The lead of the ROV's gripper solenoid has to pass through the top wall of the connector box and stay watertight at 5 m, 0.05 MPa. Design the piece that takes it through.

The lead is round, 5 mm across, and will be sealed into your piece with epoxy. The wall is 3.2 mm aluminium with a 12.2 mm hole. Round the hole's outer end is a recess, 16.2 mm across and 1.15 mm deep, for an O-ring of 12 mm bore and 1.5 mm cord. A brass M12 nut, 6 mm high, is held by a spanner inside the box, where 40 mm of depth is free. Outside, keep within 30 mm of the hole's axis. One is needed a year.

A bolt with a hole along it does the whole job: its head squeezes the O-ring, and the lead is potted in the bore. I turn it from 19 mm hexagon brass, so the head's flats come with the bar.

The bore is 7 mm, which leaves 1 mm of epoxy round the 5 mm lead over the full 22 mm of head and shank. The M12 shank is 14 mm long; wall and nut use 9.2 mm of it.

The O-ring must not sit on a thread. The first 1.5 mm under the head stays plain, deeper than the 1.15 mm recess. A relief 3 mm wide and 9.5 mm across then gives the thread a clean start. It is also the weakest section, with a 1.25 mm wall and 32 mm² of brass. At 100 MPa that carries 3.2 kN, so the bolt is tightened with no more than about 8 N m.

The part in build123d (millimetres):

```python
"""Hollow bolt. M12; the solenoid's lead is potted in its bore."""

from build123d import *

bolt_d = 12
bolt_af = 19
bolt_head = 8
bolt_shank = 14
bolt_bore = 7
relief_from, relief_w, bolt_relief = 1.5, 3, 9.5  # thread reliefs leave a plain band for the O-ring


def lathe_sketch(*points):
    """Half a section about Z, through (radius, z)."""
    with BuildSketch(Plane.XZ) as sketch:
        Polygon(*points, align=None)
    return sketch.sketch


def hexagon(across_flats, z=0):
    with BuildSketch(Plane.XY.offset(z)) as sketch:
        RegularPolygon(across_flats / 2, 6, major_radius=False)
    return sketch.sketch


def ring_sketch(outside, inside, z=0):
    with BuildSketch(Plane.XY.offset(z)) as sketch:
        Circle(outside / 2)
        Circle(inside / 2, mode=Mode.SUBTRACT)
    return sketch.sketch


with BuildPart() as bolt:
    extrude(hexagon(bolt_af), bolt_head)
    revolve(lathe_sketch((0, 0), (0, -bolt_shank), (bolt_d / 2 - 1.2, -bolt_shank), (bolt_d / 2, 1.2 - bolt_shank), (bolt_d / 2, 0)), Axis.Z)
    extrude(ring_sketch(bolt_d + 1, bolt_relief, -relief_from), -relief_w, mode=Mode.SUBTRACT)
    with Locations((0, 0, bolt_head)):
        Hole(bolt_bore / 2)

result = bolt.part
```
